A computer shelf stands on two posts of thin-walled steel tube, bolted to the side of a trolley. Tightening the bolts would crush the posts; this part prevents that.

- Each post is mild steel tube, 50 × 30 outside. The bolts cross it in the 30 direction, in the middle of the 50 face.
- The bolts are M8, tightened to 8 kN, with washers of 8.4 bore and 16 outside diameter.
- One face of the post lies flat on the trolley, so nothing may stand proud there.
- Shelf and trolley are welded separately. Each bolt needs 1.5 mm of freedom in every direction.
- The post is powder coated afterwards.
- Two bolts per post, two posts per machine: 160 parts a year.

A bolt of 8 with 1.5 of freedom all round needs an 11 mm bore. Standard 14 × 1.5 tube has just that. Even with the bolt 1.5 off centre, the 16 mm washer still bears on the tube's wall all round.

The section is π/4 × (14² − 11²) = 59 mm², so 8 kN gives 136 MPa, against 235 for S235. The clamping force therefore passes through the sleeve, and the post's thin walls aren't pressed together.

The length is 30, the full depth of the post. The sleeve goes right through both walls, is welded in at each end and ground flush, so the post lies flat on the trolley. Mild steel welds to the post and takes the same coating. Sawing is all the shaping it needs.

CAD program (CadQuery, mm):

```python
"""Post sleeve."""

import cadquery as cq

TUBE_H = 30
SLEEVE_D, SLEEVE_WALL = 14, 1.5  # welded through the tubes and ground flush, so that the bolts don't crush them; each lets its bolt float by 1.5

result = (
    cq.Workplane("XY")
    .circle(SLEEVE_D / 2)
    .circle(SLEEVE_D / 2 - SLEEVE_WALL)
    .extrude(TUBE_H)
)
```
